A test station has a tall cabinet on the left and an open bay with a bench on the right. This upright stands between them at the front and ties their welded frames together. Heights are from its lower end, depths from the plane of the door faces.

- Height 1822 mm, from deck to roof. Its front shows between two doors, flush with them.
- Left: rails 40 x 40 at heights 0-40 and 1782-1822, with a door jamb between them, all at depth 20-60.
- Right: bench rails 40 x 40 at heights 0-40 and 811.5-851.5, depth 20-60. Left and right rails end 40 mm apart.
- Rear: two rails, 40 wide, start at depth 100, at heights 0-40 and 1782-1822.
- The bay's sheet wall is held at depth 75: by M6 screws from the right at heights 1065 and 1200, and by an M6 cap screw, head 10 mm, put in from the left at 1700.
- Load: at worst the whole 1500 N of the bench and an estimated 1000 N of the roof.
- Indoors; 40 a year.

Rails meet this post on three sides, and a sheet wall is screwed to it. S235 box section, 100 x 40 x 3 mm, does that with two square saw cuts and a few holes. It is welded into the frame and powder coated.

The load doesn't set the size: 2500 N on about 790 mm² is 3.2 MPa. The neighbours do. The 40 mm fills the space between left and right rails. The 100 mm runs from the door faces to the rear rails and takes in the wall's screws at depth 75, which a post only as deep as the jamb would miss.

- **Lower screws:** two holes tapped M6 in the right wall. Its 3 mm gives three turns of thread, enough for a sheet panel.
- **Top screw:** 6.6 mm through the right wall, and 12 mm through the left one so that the 10 mm head can pass. The larger hole starts 9 mm behind the jamb, so a key reaches it.

The part in build123d (millimetres):

```python
"""Front bay post.

The origin is in the middle of the post: its lower end is at z = -911 and the plane of the door faces at y = -50.
x runs to the right, y backward, z up. The heights among the constants are from the floor, 150 below the lower end.
"""

from build123d import *

X = Vector(1, 0, 0)
Z = Vector(0, 0, 1)
ORIGIN = Vector(0, 0, 0)
DEPTH = 1300
BASE_Z = 150
EAVE_Z = 1972
MID_Z = (BASE_Z + EAVE_Z) / 2
CLEAR = {3: 3.4, 4: 4.5, 5: 5.5, 6: 6.6, 8: 9, 10: 11, 12: 13.5}
TUBE = 40
TUBE_WALL = 3
POST_HEIGHT = EAVE_Z - BASE_Z
BAY_POST = 100
KEY_HOLE = 12
WALL_SCREW_Y, WALL_SCREW_ZS = 75, (1215, 1350)
WALL_BOSS_Z = 1850  # its top is screwed from inside
COVER_SCREW_Y = 1220
COVER_SCREW_ZS = (640, 1100, 1700)


def plane_at(origin, way=Z, x=None):
    """The plane at origin that faces that way; on an upright one, y is up."""
    if x is None:
        x = X if abs(way.Z) > 0.99 else Z.cross(way)
    return Plane(Vector(origin), x_dir=x, z_dir=way)


def at(origin, way=Z, x=None):
    return Location(plane_at(origin, way, x))


def boss(points, way, d, length, mode=Mode.ADD):
    with Locations(*(at(point, way) for point in points)):
        Cylinder(d / 2, length, align=(Align.CENTER, Align.CENTER, Align.MIN), mode=mode)


def drill(points, way, d, depth):
    boss(points, way, d, depth, Mode.SUBTRACT)


def midplane(sketch, half, mode=Mode.ADD):
    """Extrudes a sketch this far to both sides."""
    way = sketch.faces()[0].normal_at()
    return extrude(Pos(way * -half) * sketch, 2 * half, dir=way, mode=mode)


def box_tube(length, way, width=TUBE, height=TUBE, wall=TUBE_WALL):
    """Box section about its middle; width lies level, and along x on a post."""
    with BuildSketch(plane_at(ORIGIN, way)) as section:
        RectangleRounded(width, height, 1.5 * wall)
        RectangleRounded(width - 2 * wall, height - 2 * wall, 0.5 * wall, mode=Mode.SUBTRACT)
    midplane(section.sketch, length / 2)


side = -1

with BuildPart() as post:
    box_tube(POST_HEIGHT, Z, TUBE, BAY_POST)
    drill([(TUBE / 2, side * (BAY_POST / 2 - WALL_SCREW_Y), z - MID_Z) for z in WALL_SCREW_ZS], -X, 6, TUBE_WALL)
    for way, d in ((X, CLEAR[6]), (-X, KEY_HOLE)):
        drill([(0, side * (BAY_POST / 2 - WALL_SCREW_Y), WALL_BOSS_Z - MID_Z)], way, d, TUBE)
    if side > 0:
        drill([(-TUBE / 2, COVER_SCREW_Y - DEPTH + BAY_POST / 2, z - MID_Z) for z in COVER_SCREW_ZS], X, 5, TUBE_WALL)

result = post.part
```
